- Carries paraffin from a blowlamp's tank up into its burner, and supports the burner.
- Datum: centre of its lower end; the tube starts vertical.
- Lower end: brazed 5 mm deep in a cone bored 8.1 mm. A loose union nut, 11.5 mm in the hole, sits round the tube up to 7.5 mm.
- Upper end: 42.6 mm forward and 39.6 mm up, pointing forward and 16 degrees upward. A 6 mm tube with a 4 mm bore is brazed into it and must go in to a definite depth, 8 mm.
- The upper run enters the burner's casing through a slot 16 mm wide. At the slot's rear, about 22 mm above the datum, the casing's rear cap narrows the way in to a notch 9 mm wide, through which the bend passes.
- Fuel at 2.8 bar, partly boiling; metal up to about 350 °C, and torch brazing at both ends.
- 20,000 a year.

Both ends are given, so the path is two straights and one bend of 74 degrees. A 26 mm radius, over three diameters, bends without kinking. It leaves 7.8 mm of straight at the bottom, enough for the cone and for the nut to lie square, and about 25 mm at the top.

I choose 8 mm tube with a 1.5 mm wall. The upper end is drilled 6.1 mm across and 8 mm deep for the next tube. With a 5 mm bore behind it, the drilling leaves a step that stops that tube at its depth; a 1 mm wall would have a 6 mm bore and no step. Round the socket 0.95 mm of wall remains. In the slot, the tube has 4 mm of air on each side; in the rear cap's notch it has only about 0.4 mm, so the bend must not stray sideways by more than that.

The material is C260 brass, free of lead, which bends well and stands the brazing heat. The tube is bent first and then drilled in a jig, so the socket lines up with the finished end.

The part in OpenSCAD (millimetres):

```openscad
// Riser.

$fn = 96;
BEND_FN = 360;
eps = 0.01;

PLAY = 0.1; // on the diameter of a soldered socket or a slip fit
WELL_Z = 97;
UNION_H = 15;
UNION_SEAT_D = 14;
CONE_D = 16;
CONE_TIP_D = 9;
CONE_COLLAR = 3;
CONE_SOCKET = 5;
BURNER_Z = 154;
BURNER_RISE = 16;
RISER_D = 8;
RISER_R = 26;
LEG_OFF = 15;
RISER_WALL = 1.5;
RISER_END = 40;
RISER_SOCKET = 8;
RETURN_D = 6;
CONE_H = (CONE_D - CONE_TIP_D) / 2 + CONE_COLLAR;
CONE_Z = WELL_Z + UNION_H - (UNION_SEAT_D - CONE_TIP_D) / 2;
RISER_Z = CONE_Z + CONE_H - CONE_SOCKET;

// A blind hole, full to depth, that ends in the drill's point.
module drilled(d, depth) {
    tip = d / 2 / tan(59);
    rotate_extrude()
        polygon([[0, eps], [d / 2, eps], [d / 2, -depth], [0, -depth - tip]]);
}

module make_tube(d, wall) {
    difference() {
        path(d);
        path(d - 2 * wall, eps);
    }
}

ux = cos(BURNER_RISE); // toward the nozzle
uz = sin(BURNER_RISE);
knee = BURNER_Z - LEG_OFF / cos(BURNER_RISE) - RISER_Z;
end_x = RISER_END * ux + LEG_OFF * uz;
end_z = BURNER_Z + RISER_END * uz - LEG_OFF * ux - RISER_Z;
setback = RISER_R * tan((90 - BURNER_RISE) / 2); // from the knee to the ends of the bend
upper_leg = end_x / ux - setback;

// A rod along the riser's centre line, longer by over at both ends
module path(d, over = 0) {
    translate([0, 0, -over])
        cylinder(d = d, h = knee - setback + over + eps);

    translate([RISER_R, 0, knee - setback])
        rotate([90, 0, 0])
            rotate(90 + BURNER_RISE)
                rotate_extrude(angle = 90 - BURNER_RISE, $fn = BEND_FN)
                    translate([RISER_R, 0])
                        circle(d = d, $fn = 96);

    end()
        translate([0, 0, -upper_leg - eps])
            cylinder(d = d, h = upper_leg + eps + over);
}

// z along the tube, out of its upper end
module end() {
    translate([end_x, 0, end_z])
        rotate([0, 90 - BURNER_RISE, 0])
            children();
}

difference() {
    make_tube(RISER_D, RISER_WALL);
    end() drilled(RETURN_D + PLAY, RISER_SOCKET);
}
```
